Spray nozzles hang below a drone's arms on 13 mm tubes, and crops or careless handling knock them sideways; this piece holds the tube and lets it give. Heights are below the arm mount's flat underside. A cup screwed to that face has its floor at 19.5 mm, with a 20.4 mm hole and an inside diameter of 27.7 mm at the floor, and ends at 22 mm. The tube's top is at 6 mm, and a 3.4 mm cross hole for an M3 bolt lies at 26 mm. The nozzle's body begins at 137 mm. The hanging parts weigh under 100 g, but mustn't drop out in a 3 g landing. Crop chemicals and sun reach it; 1,200 a year.

The joint has to bend and spring back, so I make it of rubber. EPDM stands sun and water-based sprays, and 1,200 a year pay for a compression mould.

A 24 mm head sits in the cup and a 20 mm body passes its hole. The ledge between them bears 1.8 mm all round on the cup's floor, which keeps the boot from dropping out. The head is 20.5 mm high in a 19.5 mm room, so the mount squeezes it by 1 mm and it doesn't rattle. It stays clear of the cup's side, which leaves it room to tilt.

The body reaches down to 68 mm and tapers slightly. Its blind bore is 12.6 mm, 0.4 mm under the tube, and grips it over 62 mm; 7 mm of rubber lies above the tube's end. The cross hole for the M3 bolt is drilled after moulding, which saves a side core, and the bolt then holds the tube even when the rubber is wet. The mould parts at the shoulder under the head.

The model, in CadQuery:

```python
"""Nozzle boot."""

import cadquery as cq

CLEAR = {3: 3.4, 4: 4.5, 5: 5.5}  # clearance holes of the metric screws
FLANGE_BOSS_H = 22
FLANGE_WALL = 2.5
BOOT_D = 20
BOOT_HEAD_D = 24
BOOT_L = 68
BOOT_SQUEEZE = 1
DROP_D = 13
DROP_Z = (-6, -150)
BOOT_BOLT_Z = -26


def spun(profile):
    """A body of revolution from its outline, (radius, place along the axis)."""
    return cq.Workplane("XZ").polyline(profile).close().revolve(360, (0, 0, 0), (0, 1, 0))


FLANGE_FLOOR, BOOT_BORE = FLANGE_WALL - FLANGE_BOSS_H, DROP_D - 0.4


def boot_blank():
    """The boot as moulded."""
    return spun([(0, BOOT_SQUEEZE), (BOOT_HEAD_D / 2, BOOT_SQUEEZE), (BOOT_HEAD_D / 2, FLANGE_FLOOR), (BOOT_D / 2, FLANGE_FLOOR), (BOOT_D / 2 - 0.6, -BOOT_L),
                 (BOOT_BORE / 2, -BOOT_L), (BOOT_BORE / 2, DROP_Z[0]), (0, DROP_Z[0])])


bolt_hole = (
    cq.Workplane("XZ", origin=(0, 0, BOOT_BOLT_Z))
    .circle(CLEAR[3] / 2)
    .extrude(BOOT_HEAD_D, both=True)
)
boot = boot_blank().cut(bolt_hole)

result = boot
```
